In the scanner of a PCR instrument, a carriage sweeps sideways at up to 300 mm/s and carries beneath it a second axis, which moves the optical head 32 mm in depth; this piece holds that axis, about 0.4 kg with its motor and head. From the centre of the four M3 screws, at 20 × 20 mm, that hang it from the carriage through a spacer, the 80 mm depth rail lies below with M3 screws at −14, +11 and +36 mm (plus is rearward), buffers stand 10.5 mm left at −31.7 and +53.7 mm, and a switch's M3 screw is 18.5 mm right at −15 mm. The NEMA 14 motor's face is at −43.5 mm, with its lead screw 23 mm below the rail's seat and in need of adjustment to the nut, a cable mast stands on top with M3 screws 2 and 14 mm right at −20.7 mm, the lids' lead screws begin at +60 mm, and 1,200 are needed a year.

Rail and lead screw have to stay parallel, so one bent sheet holds both: a flat plate for the rail, with its front end turned down as the motor's plate. It is laser-cut from 4 mm 5052 aluminium. The piece rides on the fast axis, and in steel of the same thickness it would weigh almost three times as much. The 4 mm also gives the M3 threads eight turns.

The plate is 36 mm wide, which takes the rail with the carriage screws on both sides of it. A small wing on the right carries the switch, so the rest needn't be wider. At the rear the plate ends at +57.5 mm, 2.5 mm before the lids' lead screws, which it has to pass on every sweep.

The motor's holes are 4.1 mm for M3 screws and 22.9 mm for its 22 mm spigot. It can float by 0.45 mm each way until the nut has been run up close and the screws are tightened. The upper two screw holes keep only about 4 mm from the bend, and the front buffer's hole 2.3 mm, where 4 mm sheet wants about 8 mm. Bending would pull them out of round, so these three are left out of the laser's cut and drilled after bending.

The part in CadQuery (millimetres):

```python
"""Stage bracket, placed as in the instrument: x to the right, y rearward, z up.

The centre of the four carriage screws is at x = 0, y = 58, and the rail's seat at z = 322.
"""

import cadquery as cq

SIDES = (-1, 1)
ALU = 4
PITCH, ROWS = 9, 4  # 0.2 mL strips of eight, at the 9 mm pitch of SBS ware
OUTER_ROW = (ROWS - 1) * PITCH / 2
OVERRUN = (2, 2.5)  # travel past the outer wells, across and in depth
STEP_OVER = OUTER_ROW + OVERRUN[1]
BEAM_Z = 348
SWEEP_Y = 58
CLAMP_T = 9
STAGE_Y = 69
STAGE_MOTOR_Y = 14.5
STAGE_SCREW_Z = 299
STAGE_RAIL = 80
CHAIN_END = (10, 35, 359)
RAIL_H, RAIL_PITCH, SLIDER_L, BUFFER_D = 13, 25, 45.4, 8  # miniature rail 12 with the long carriage
NEMA14 = (35.2, 26)
STAGE_Z = BEAM_Z - RAIL_H - CLAMP_T - ALU

count = (STAGE_RAIL - 10) // RAIL_PITCH + 1
screws = [(0, STAGE_Y + (k - (count - 1) / 2) * RAIL_PITCH) for k in range(count)]
buffers = [(-10.5, STAGE_Y + s * (2 * STEP_OVER + SLIDER_L + BUFFER_D) / 2) for s in SIDES]
switch_screws = [(18.5, STAGE_Y - 23 - 3)]
slider_screws = [(a * 10, SWEEP_Y + b * 10) for a in SIDES for b in SIDES]
MAST_SCREWS = [(CHAIN_END[0] - 2 + s * 6, CHAIN_END[1] + 2.3) for s in SIDES]


def drill(body, points, d):
    holes = cq.Workplane("XY", origin=(0, 0, STAGE_Z)).pushPoints(points).circle(d / 2).extrude(ALU)
    return body.cut(holes)


def drill_motor(body, play=0.7):
    """The motor floats in its holes, and is tightened with its nut run up close."""
    wall = cq.Workplane("XZ", origin=(0, STAGE_MOTOR_Y, STAGE_SCREW_Z))
    bore = wall.circle((22.2 + play) / 2).extrude(-ALU)
    holes = wall.rarray(NEMA14[1], NEMA14[1], 2, 2).circle((3.4 + play) / 2).extrude(-ALU)
    return body.cut(bore).cut(holes)


zs = (STAGE_Z, STAGE_Z + ALU)

# Bent sheet: the stage plate, with the motor wall hanging from its end
bracket = (
    cq.Workplane("YZ")
    .polyline([
        (115.5, zs[1]),
        (STAGE_MOTOR_Y, zs[1]),
        (STAGE_MOTOR_Y, STAGE_SCREW_Z - 19),
        (STAGE_MOTOR_Y + ALU, STAGE_SCREW_Z - 19),
        (STAGE_MOTOR_Y + ALU, zs[0]),
        (115.5, zs[0]),
    ])
    .close()
    .extrude(18, both=True)
)
bracket = (
    bracket.edges("|X")
    .edges(cq.selectors.NearestToPointSelector((0, STAGE_MOTOR_Y, zs[1])))
    .fillet(2 * ALU)
)
bracket = (
    bracket.edges("|X")
    .edges(cq.selectors.NearestToPointSelector((0, STAGE_MOTOR_Y + ALU, zs[0])))
    .fillet(ALU)
)
bracket = bracket.union(
    cq.Workplane("XY", origin=(18, 30, zs[0])).box(6, 30, ALU, centered=False)
)

bracket = drill(bracket, screws + buffers + switch_screws, 3)
bracket = drill_motor(bracket)
bracket = drill(bracket, slider_screws, 3.4)
bracket = drill(bracket, MAST_SCREWS, 3)

result = bracket
```
